Soft cover of a pressure roller that holds sealed carrier tape on two feed wheels.

- Datum: front end of the roller's core, z along its axis. The core is an aluminium tube, 22 mm outside and 80 mm long.
- The axis stands 15 mm above the tape's plane when the roller is down.
- Tapes 8 to 72 mm wide run under it, always with one edge near z 75.
- At z 73.25 the driving wheel's pins, 1.46 mm thick, reach 1.2 mm above the tape's plane.
- Nip force 20 N; the tape moves in steps at up to 180 mm/s, all shift long.
- It must not mark or slip on plastic film.
- Quantity: 150 a year.

Film must be gripped without marks, and the roller works all shift, which suits polyurethane: soft, yet harder-wearing than most rubbers. The tyre is turned, so it needs no mould of its own, and is bonded to the core.

The outside is 30 mm, as the axis stands 15 mm above the tape. On the 22 mm core that leaves a 4 mm wall. The length is the core's 80 mm, which covers the widest tape.

The pins would dig into a plain tyre. A groove 2 mm wide and 2 mm deep runs round it at z 73.25. It gives a pin 0.27 mm at each side and 0.8 mm above its tip, and leaves 2 mm of polyurethane over the core. Beside the groove the full diameter goes on to the end, so the tape is pressed down on both sides of its holes.

CAD program (build123d, mm):

```python
"""Roller tyre."""

from build123d import *

HOLE_EDGE = 1.75
TAPE_FLANGE = 3
REAR_Y = -6
HOLE_V = TAPE_FLANGE - HOLE_EDGE
ROLLER_D, ROLLER_CORE_D, ROLLER_L, ROLLER_Y = 30, 22, 80, -78


def outline(points, plane=Plane.XY):
    """A sketch through the corners; a third number rounds that corner."""
    corners = [p[:2] for p in points]
    turn = sum(a[0] * b[1] - b[0] * a[1] for a, b in zip(corners, corners[1:] + corners[:1]))
    with BuildSketch(plane) as sketch:
        Polygon(*(corners if turn > 0 else corners[::-1]), align=None)
        for x, y, radius in (p for p in points if len(p) == 3):
            fillet(sketch.vertices().sort_by_distance((x, y, 0))[0], radius)
    return sketch.sketch


def stepped(start, *steps, bore=0, ends=(0.5, 0.5)):
    """Half section of a turned piece: from z = start, each step is a diameter and the z where it ends. Both ends are chamfered."""
    points, z = [], start
    for d, end in steps:
        points += [(d / 2, z), (d / 2, end)]
        z = end
    (r0, _), (r1, _), (c0, c1) = points[0], points[-1], ends
    first = [(r0 - c0, start), (r0, start + c0)] if c0 else points[:1]
    last = [(r1, z - c1), (r1 - c1, z)] if c1 else points[-1:]
    return outline([(bore / 2, start), *first, *points[1:-1], *last, (bore / 2, z)], Plane.XZ)


pins = REAR_Y + HOLE_V - ROLLER_Y
with BuildPart() as part:
    revolve(stepped(0, (ROLLER_D, pins - 1), (ROLLER_D - 4, pins + 1), (ROLLER_D, ROLLER_L), bore=ROLLER_CORE_D), Axis.Z)

result = part.part
```
